In the three-stage spur gearbox of a robot's main joint, this shaft passes the drive from the first stage to the second. Measured from the gear case's joint face, ball bearings 6203 (17 x 40 x 12 mm) sit at -12 to 0 and at 74 to 86 mm. The wheel that drives it has a 20.00 mm bore with a keyway for a 6 x 6 x 12 key, is 97.5 mm across and fills 57 to 71 mm. The wheel that it drives has 76 teeth of module 1.5 from 36 to 54 mm, on a parallel axis 69.75 mm away. Peak torque is 43 Nm, reversing, in an oil bath. We need 1,200 a year.

The centre distance leaves 69.75 x 2 / 1.5 - 76 = 17 teeth. A pinion that small has little room for a bore, so I cut it on the shaft, 20 mm long to cover its mate. The necks beside it are 21 and 21.5 mm, under the 21.75 mm tooth root, and the hob runs out freely.

At peak the teeth push with 43 / 0.01275 = 3.4 kN. The shaft's bending stays under 90 MPa, at the tooth root as at the key seat. The wheel's seat is 20.03 mm, so the wheel grips by 0.03 mm of interference, and the key backs it up. The journals are 17.01 mm for a light press.

I choose 16MnCr5, turned, hobbed and case-hardened. The seats are ground afterwards, and so are the flanks, since hardening moves both.

CAD program (build123d, mm):

```python
"""Countershaft."""

import math
from collections import namedtuple
from build123d import *

Round = namedtuple("Round", "start outside inside edge", defaults=((), 0.5))  # steps (diameter, up to z); a pair of diameters is a cone
Gear = namedtuple("Gear", "module teeth shift", defaults=(0,))
Key = namedtuple("Key", "width height length in_shaft in_hub")
TIGHT = 0.01  # bearing journals and seats, k6 and M7
PRESS = 0.03  # wheels on shafts
THINNING, MOST_THINNING = 0.02, 0.03  # of each spur tooth: a share of its module, and the limit
KEY_6 = Key(6, 6, 12, 3.5, 2.8)


def polar(radius, angle, centre=(0, 0)):
    return centre[0] + radius * math.cos(math.radians(angle)), centre[1] + radius * math.sin(math.radians(angle))


def tip(gear):
    return gear.module * (gear.teeth + 2 + 2 * gear.shift)


def outline(circles, inset=0):
    """The closed wire round the circles, anticlockwise."""
    circles = [(u, v, r - inset) for u, v, r in circles]
    if len(circles) == 1:
        return Wire.make_circle(circles[0][2], Plane(circles[0][:2]))
    pairs = list(zip(circles, circles[1:] + circles[:1]))
    normals = [math.degrees(math.atan2(b[1] - a[1], b[0] - a[0]) - math.acos((a[2] - b[2]) / math.dist(a[:2], b[:2]))) for a, b in pairs]
    edges = []
    for (a, b), arrive, leave in zip(pairs, normals[-1:] + normals[:-1], normals):
        turn = (leave - arrive) % 360 - 360 * (a[2] < 0)
        edges.append(Edge.make_three_point_arc(*(polar(a[2], arrive + turn * t, a) for t in (0, 0.5, 1))))
        edges.append(Edge.make_line(polar(a[2], leave, a), polar(b[2], leave, b)))
    return Wire(edges)


COUNTER_PINION = Gear(1.5, 17)
FIRST_PLANE = 57
CEILING = 74
COUNTERSHAFT = Round(-12, [(17 + TIGHT, 0), (21, 35), (tip(COUNTER_PINION), 55), (21.5, FIRST_PLANE), (20 + PRESS, CEILING), (17 + TIGHT, 86)])
COUNTER_KEY = FIRST_PLANE + 7.5


def across(axis, at):
    return {"X": Plane.YZ.offset(at), "Y": Plane.XZ.offset(-at), "Z": Plane.XY.offset(at)}[axis]


def half_section(points):
    """The face in the XZ plane through points (radius, z)."""
    return Face(Wire.make_polygon([(r, 0, z) for r, z in points]))


def lathe_points(shape):
    """The half section (radius, z) of a turned piece, with a lead-in on every outer corner."""
    def side(steps):
        z, points = shape.start, []
        for d, end in steps:
            first, last = d if isinstance(d, tuple) else (d, d)
            points += [(first / 2, z), (last / 2, end)]
            z = end
        return points
    raw = side(shape.outside) + side(shape.inside or [(0, shape.outside[-1][1])])[::-1]
    raw = [Vector(p) for p, q in zip(raw, raw[1:] + raw[:1]) if p != q]
    points = []
    for before, p, after in zip(raw[-1:] + raw[:-1], raw, raw[1:] + raw[:1]):
        a, b = before - p, after - p
        size = min(shape.edge, 0.4 * a.length, 0.4 * b.length)
        square = p.X > 0 and b.cross(a).Z > 0 and abs(a.dot(b)) < 1e-6
        if square and abs(a.X + b.X) < 0.8:  # a low step is a ramp
            points.append(p + Vector(0, math.copysign(min(1, 0.4 * abs(a.Y + b.Y)), a.Y + b.Y)))
        else:
            points += [p + a.normalized() * size, p + b.normalized() * size] if square and size > 0.15 else [p]
    return [(p.X, p.Y) for p in points]


def section_of(shape):
    return half_section(lathe_points(shape))


def prism(axis, circles, start, end, inset=0, mode=Mode.ADD):
    extrude(across(axis, start) * Face(outline(circles, inset)), end - start, dir=getattr(Axis, axis).direction, mode=mode)


def thinning(gear):
    return min(THINNING * gear.module, MOST_THINNING)


def half_tooth(module, teeth, shift, thinner, radius):
    """Half the angle that a 20 degree involute tooth takes up at a radius."""
    pressure = math.radians(20)
    roll = math.acos(min(1, module * teeth / 2 * math.cos(pressure) / radius))
    return math.degrees((math.pi / 2 + 2 * shift * math.tan(pressure) - thinner / module) / teeth + math.tan(pressure) - pressure - math.tan(roll) + roll)


def cut_teeth(gear, start, end):
    """Spur teeth between two heights; the first tooth lies on +x."""
    outer = tip(gear) / 2 + 0.05
    root = tip(gear) / 2 - 2.25 * gear.module
    foot = max(root, gear.module * gear.teeth / 2 * math.cos(math.radians(20)))
    steps = 4 if gear.teeth < 60 else 2  # two arcs to a flank, or one, follow the involute within 0.01
    flank = [(r, half_tooth(*gear, thinning(gear), r)) for r in (foot + (outer - foot) * (k / steps) ** 1.5 for k in range(steps + 1))]
    pitch = 360 / gear.teeth
    with BuildSketch(Plane.XY.offset(start), mode=Mode.PRIVATE) as gap:
        with BuildLine():
            left, right = [polar(r, a) for r, a in flank], [polar(r, pitch - a) for r, a in flank]
            for k in range(0, steps, 2):
                ThreePointArc(*left[k:k + 3])
                ThreePointArc(*right[k:k + 3])
            Polyline(left[-1], polar(outer + 1, pitch / 2), right[-1])
            Polyline(left[0], *([polar(root, flank[0][1]), polar(root, pitch - flank[0][1])] if foot > root else []), right[0])
        make_face()
    cutter = Solid.extrude(gap.sketch.face(), (0, 0, end - start))
    add([Rot(Z=pitch * k) * cutter for k in range(gear.teeth)], mode=Mode.SUBTRACT, clean=False)


def key_seat(key, diameter, at):
    """The seat of a parallel key on the +x side of a shaft."""
    reach = (key.length - key.width) / 2
    prism("X", [(0, at - reach, key.width / 2), (0, at + reach, key.width / 2)], diameter / 2 - key.in_shaft, diameter / 2 + 0.1, mode=Mode.SUBTRACT)


blank = COUNTERSHAFT
gear = COUNTER_PINION
key = KEY_6
seat_diameter = 20
key_at = COUNTER_KEY

with BuildPart() as shaft:
    revolve(section_of(blank), Axis.Z)
    key_seat(key, seat_diameter, key_at)
    cut_teeth(gear, blank.start - 1, blank.outside[-1][1] + 1)

result = shaft.part
```
